This is the output of a micro linear servo: it rides on a leadscrew and pulls a wire pushrod. Heights count from the circuit board; lengths from the part's own middle.

- Screw: M1 x 0.25 at height 2.4, entering from the plus end, where its thread has a run-out.
- Guide: a channel 14.2 mm long, 2.9 wide up to 1.35, then 2.2 wide and arched about the screw. Above it is a 1.0 mm slot. Stroke is 9.1 mm.
- Pushrod: 0.5 mm wire, level, passing over a gear whose top is at 5.4. Allow some choice of hook position.
- Wiper: 0.08 mm sheet, top face at 0.65, with a 1.4 x 0.55 mm slot across the stroke at +1.8. Its fingers leave 0.9 mm free along the middle; the tracks leave 0.7 mm.

Pushrod force reaches 2.1 N. Knocks must not crush the wiper. 100,000 a year.

Acetal slides well on steel, so the M1 thread is tapped straight into the moulding. At 4.6 mm long, the slider travels 9.6 mm in its channel, 0.5 mm more than the stroke, and has length to resist the pushrod's tilt. Sides have 0.1 mm of play.

The horn is 0.8 mm thick, with its top at 6.4 mm. Its three 0.6 mm holes, 1.3 mm apart, sit at 5.75 so that the wire clears the gear by 0.05 mm.

A well 1.0 mm long cuts across the thread and stores grease. A 1.3 mm countersink leads the screw in and keeps off its run-out. Underneath, an oblong stud holds the wiper against turning; its end is staked to a 1.7 x 0.8 mm head. A skid 0.4 mm wide runs between the fingers, 0.1 mm above the board. In a knock it lands first and limits how far the wiper is pressed.

The model, in FreeCAD:

```python
"""Slider."""

import math

import FreeCAD as App
import Part
from FreeCAD import Vector

GEAR_OD = 6.0
LEAD_IN = 0.1
AXIS_Z = 2.4
THREAD_D = 1.0
SLOT_W = 1.0
BODY_ROOM_W, FOOT_ROOM_W, FOOT_ROOM_H = 2.2, 2.9, 1.35
SLIDER_L = 4.6
SLIDE_PLAY = 0.2
HORN_H, HORN_R, HORN_HOLE_D, HORN_HOLE_PITCH = 6.4, 1.0, 0.6, 1.3
HORN_HOLE_Z = AXIS_Z + (GEAR_OD + HORN_HOLE_D) / 2 + 0.05  # a level pushrod passes over the gear
MOUTH_D = 1.3  # a countersink leads the screw in and keeps off its run-out
WELL_L = 1.0
WELL_H = 1.3
WELL_R = 0.2
FOOT_Z = 0.65  # underside of the slider
SKID_W, SKID_L, SKID_Y, SKID_GAP = 0.4, 2.0, -0.6, 0.1  # lands between the tracks before a knock on the horn bends screw or wiper
STUD_Y, STUD, STUD_HEAD, STUD_HEAD_H = 1.8, (1.3, 0.45), (1.7, 0.8), 0.25  # oblong, behind the fingers' roots and clear of them for the hot tip
WIPER_T = 0.08
X, Y, Z = Vector(1, 0, 0), Vector(0, 1, 0), Vector(0, 0, 1)


def slider_section(play, bottom):
    # The slider's wide foot and its body, arched over the thread, less play
    foot, body, ledge = (FOOT_ROOM_W - play) / 2, (BODY_ROOM_W - play) / 2, FOOT_ROOM_H - play / 2
    r = 0.15
    s = r * (1 - math.sqrt(0.5))  # from a corner to the middle of its rounding, along each axis

    def line(a, b):
        return Part.LineSegment(Vector(a[0], 0, a[1]), Vector(b[0], 0, b[1])).toShape()

    def arc(a, b, c):
        return Part.Arc(*[Vector(x, 0, z) for x, z in (a, b, c)]).toShape()

    side = [
        line((body, AXIS_Z), (body, ledge + r)),
        arc((body, ledge + r), (body + s, ledge + s), (body + r, ledge)),
        line((body + r, ledge), (foot - r, ledge)),
        arc((foot - r, ledge), (foot - s, ledge - s), (foot, ledge - r)),
        line((foot, ledge - r), (foot, bottom)),
    ]
    other_side = [e.mirror(Vector(), X) for e in reversed(side)]
    base = line((foot, bottom), (-foot, bottom))
    arch = arc((-body, AXIS_Z), (0, AXIS_Z + body), (body, AXIS_Z))
    return Part.Face(Part.Wire(side + [base] + other_side + [arch]))


def grease_well():
    well = Part.makeBox(2 * SLIDER_L, WELL_L, WELL_H, Vector(-SLIDER_L, -WELL_L / 2, AXIS_Z - WELL_H / 2))
    return well.makeFillet(WELL_R, [e for e in well.Edges if abs(e.CenterOfMass.x) < 0.01])


def slider_blank():
    """The slider as moulded, without its thread and stud."""
    horn = (SLOT_W - SLIDE_PLAY) / 2
    blade = Part.makeBox(2 * horn, SLIDER_L, HORN_H - AXIS_Z, Vector(-horn, -SLIDER_L / 2, AXIS_Z))
    blade = blade.makeFillet(HORN_R, [e for e in blade.Edges if abs(e.CenterOfMass.x) < 0.01 and e.CenterOfMass.z > HORN_H - 0.01])
    blade = blade.makeFillet(0.2, [e for e in blade.Edges if abs(e.CenterOfMass.x) > horn / 2 and e.CenterOfMass.z > AXIS_Z + 0.1])

    body = slider_section(SLIDE_PLAY, FOOT_Z).translated(Y * (-SLIDER_L / 2)).extrude(Y * SLIDER_L)

    skid = Part.makeBox(SKID_W, SKID_L, FOOT_Z - SKID_GAP, Vector(-SKID_W / 2, SKID_Y - SKID_L / 2, SKID_GAP))
    skid = skid.makeChamfer(LEAD_IN, [e for e in skid.Edges if abs(e.CenterOfMass.x) < 0.01 and e.CenterOfMass.z < SKID_GAP + 0.01])

    slider = body.fuse(blade).fuse(skid).removeSplitter()
    for i in (-1, 0, 1):
        # pushrod holes
        slider = slider.cut(Part.makeCylinder(HORN_HOLE_D / 2, 2 * SLOT_W, Vector(-SLOT_W, i * HORN_HOLE_PITCH, HORN_HOLE_Z), X))
    return slider.cut(grease_well())


def stud_slot(size, top, height):
    """An oblong of the stud, from its top down."""
    length, width = size
    r = width / 2
    x = length / 2 - r
    a, b = Vector(-x, STUD_Y - r, top), Vector(x, STUD_Y - r, top)
    c, d = Vector(x, STUD_Y + r, top), Vector(-x, STUD_Y + r, top)
    wire = Part.Wire([
        Part.LineSegment(a, b).toShape(),
        Part.Arc(b, Vector(length / 2, STUD_Y, top), c).toShape(),
        Part.LineSegment(c, d).toShape(),
        Part.Arc(d, Vector(-length / 2, STUD_Y, top), a).toShape(),
    ])
    return Part.Face(wire).extrude(Z * -height)


slider = slider_blank()

# the face that the screw enters by
slider_mouth = Vector(0, SLIDER_L / 2, AXIS_Z)
slider = slider.cut(Part.makeCylinder(THREAD_D / 2, SLIDER_L + 1, slider_mouth, -Y))
slider = slider.cut(Part.makeCone(MOUTH_D / 2, 0, MOUTH_D / 2, slider_mouth, -Y))

# the stud, staked over the wiper
slider = slider.fuse(stud_slot(STUD, FOOT_Z, WIPER_T))
slider = slider.fuse(stud_slot(STUD_HEAD, FOOT_Z - WIPER_T, STUD_HEAD_H))

result = slider.removeSplitter()
Part.show(result)
```
